Each side of a welding positioner's cradle needs a pivot pin, so 800 a year. Measure outward from the outer face of the cradle's end plate.

The plate is 12 mm thick with a 30.3 mm hole, and its back lies flat against a beam, so nothing may stick through. A lined bush, 35 mm bore and 16 long, sits in the fixed frame. Its 47 mm flange faces the cradle at 27 mm and takes side thrust; leave 0.5 mm of play. The bush's boss ends at 46 mm. A 56 mm cap with an 11 mm centre hole closes it and must turn with the pin without rubbing on the boss.

The bush loads the pin with 3 kN across and 540 N along the axis, at slow hand speed. Both pins must end up in one line, although the cradle is a welded structure that distorts.

The pin has to be welded and still run true, so it is turned from S355, which welds well, and its journal and thrust face are finished on the complete cradle.

A 30 mm stub locates it in the plate. At 11 mm long, it ends 1 mm short of the plate's back. The 50 mm collar rests on the plate's outer face and is welded all round with a 5 mm fillet. The bush load acts 35 mm out, giving 105 N m, or about 15 MPa in that weld.

The collar is 26.5 mm long, which leaves the 0.5 mm of play, and it covers the whole bush flange. The journal is 34.95 mm for running clearance. Pressure on the bush is 3,000 / (35 x 16) = 5.4 MPa.

The pin ends at 47 mm, one millimetre beyond the boss. The cap therefore clamps on the pin and clears the boss wherever the cradle sits. Side thrust can push the cradle 0.5 mm over, until one collar meets its flange, and the cap on the other side then still clears by 0.5 mm. With a pin that ended at 46.5 mm, that cap would have no gap left and would rub. An M10 thread, 20 mm deep, holds the cap.

The part in CadQuery (millimetres):

```python
"""Trunnion."""

import cadquery as cq

INNER_X = 181
BOSS_L = 17
JOURNAL = 35
BUSH_T = 2
END_PLAY = 0.5
RUN = 0.05  # running clearance, taken off the shaft
PITCH = {3: 0.5, 4: 0.7, 5: 0.8, 6: 1, 8: 1.25, 10: 1.5, 16: 2}
BEAM_X = 140
END_T = 12
STUB_D, STUB_L, COLLAR_D = 30, END_T - 1, 50  # trunnions; the stub ends inside its plate, which lies flat on the beam's end
COLLAR_L = INNER_X - BUSH_T - END_PLAY - BEAM_X - END_T
TRUNNION_L = INNER_X + BOSS_L + 2 * END_PLAY - BEAM_X - END_T  # twice the play, so the cap clears the boss even with the cradle pushed over


def drilled(d, depth):
    """A blind hole down from z = 0, with the point of a 140 degree drill."""
    core = d - PITCH[d]
    return (
        cq.Workplane("XZ")
        .polyline([(0, 0), (d / 2, 0), (d / 2, -depth), (core / 2, -depth), (core / 2, -depth - 2 * PITCH[d]), (0, -depth - 2 * PITCH[d] - 0.18 * core)])
        .close()
        .revolve(360, (0, 0), (0, 1))
    )


TRUNNION_TAP = 20

stub = cq.Workplane("XY", origin=(0, 0, -STUB_L)).circle(STUB_D / 2).extrude(STUB_L).faces("<Z").edges().chamfer(1)
collar = (
    cq.Workplane("XY")
    .circle(COLLAR_D / 2)
    .extrude(COLLAR_L)
    .faces("<Z").edges().chamfer(0.5)
    .faces(">Z").edges().chamfer(1)
)
journal = (
    cq.Workplane("XY", origin=(0, 0, COLLAR_L))
    .circle((JOURNAL - RUN) / 2)
    .extrude(TRUNNION_L - COLLAR_L)
    .faces(">Z").edges().chamfer(1)
)

hole = drilled(10, TRUNNION_TAP)
trunnion = collar.union(stub).union(journal).cut(hole.translate((0, 0, TRUNNION_L)))

result = trunnion
```
